- This is the uppermost stave on the treble side of an oud's bowl. It forms the rim. The top's edging, 3 mm wide, is glued on its upper edge; the top itself lies within the edging and is glued to a lining inside the stave and to the end blocks.
- Datum: the bowl's axis at the tail; y toward the neck, x outward.
- Outer line in the rim's plane: from (20, 0) straight to (35, 0), then tangent arcs of radius 175, 110, 190, 490 and 380 mm through 25, 40, 25, 20 and 25 degrees, then straight to the neck joint at y = 490.
- Its upper edge lies in the rim's plane. Its lower edge meets the next stave in a plane through the axis, 5.625 degrees lower.
- Its ends are glued on blocks inside the bowl.
- It is held against the player's body, in rooms of varying humidity. The instrument must be light.
- The shop bends strips in one plane only.
- 300 a year.

A strip that bends in one plane must be flat across, so the stave's curve is exactly the given rim line and its width comes only from the two edge cuts. It starts as a walnut strip 2.5 mm thick, bent hot over a form.

The tightest bend is the 110 mm arc. There the outer fibres stretch by 1.25 / 108.75, or about 1.1 %, which hot walnut takes. A strip of twice the thickness would double that and add weight, while a much thinner one would leave little edge to glue.

Both edges are cut after bending, since each lies in a plane through the bowl's axis. The stave is 17.7 mm wide at the broadest part of the body and narrows toward both ends. It is about 636 mm long round the outside. I bend it over length at the neck and trim it flush with the joint.

CAD program (CadQuery, mm):

```python
"""Treble rib. A bent stave between two seams; the half ribs at the rim end on its middle line."""

import math
import cadquery as cq

BODY_L, TAIL_FLAT, SHOULDER = 490, 35, 45  # SHOULDER: the angle at which the outline meets the neck
RIM_ARCS = [(175, 25), (110, 40), (190, 25), (490, 20), (380, 25)]  # radius and angle, from the tail
RIBS, RIB_T, RIB_STRIP, CAP_R = 15, 2.5, 38, 20  # whole ribs between two half ribs
RIB_ANGLE = 180 / (RIBS + 1)


def cos(degrees):
    return math.cos(math.radians(degrees))


def sin(degrees):
    return math.sin(math.radians(degrees))


def rim(inset, run=0):
    """Points on half the body's outline, inset from the outside: the end of the tail's flat,
    the middle and end of each arc, and the end of a straight run to the neck."""
    x, y, heading = TAIL_FLAT, inset, 0
    points = [(x, y)]
    for radius, angle in RIM_ARCS:
        for _ in range(2):
            turned = heading + angle / 2
            x += (radius - inset) * (sin(turned) - sin(heading))
            y += (radius - inset) * (cos(heading) - cos(turned))
            heading = turned
            points.append((x, y))
    if run:
        points.append((x + run * cos(heading), y + run * sin(heading)))
    return points


def seam(angle):
    """The far end, in XZ, of a seam that starts on the bowl's axis, so far behind the rim."""
    return (BODY_L, -BODY_L * math.tan(math.radians(angle)))


RIM_RUN = (BODY_L - rim(0)[-1][1]) / cos(SHOULDER)
RIB_RUN = RIM_RUN + 2 * RIB_T  # ribs are bent long and trimmed at the neck joint
first = 0
last = 0.5

outer = rim(0, RIB_RUN)
inner = rim(RIB_T, RIB_RUN)[::-1]  # from the neck back to the tail

stave = cq.Workplane("XY").moveTo(CAP_R, 0).lineTo(*outer[0])
for middle, end in zip(outer[1:-1:2], outer[2:-1:2]):
    stave = stave.threePointArc(middle, end)
stave = stave.lineTo(*outer[-1]).lineTo(*inner[0]).lineTo(*inner[1])
for middle, end in zip(inner[2::2], inner[3::2]):
    stave = stave.threePointArc(middle, end)
stave = stave.lineTo(CAP_R, RIB_T).close().extrude(RIB_STRIP / 2, both=True)

# the wedge between the two seams, from the neck joint to beyond the tail
wedge = (
    cq.Workplane("XZ", origin=(0, BODY_L, 0))
    .polyline([(0, 0), seam(first * RIB_ANGLE), seam(last * RIB_ANGLE)])
    .close()
    .extrude(BODY_L + 10)
)

result = stave.intersect(wedge)
```
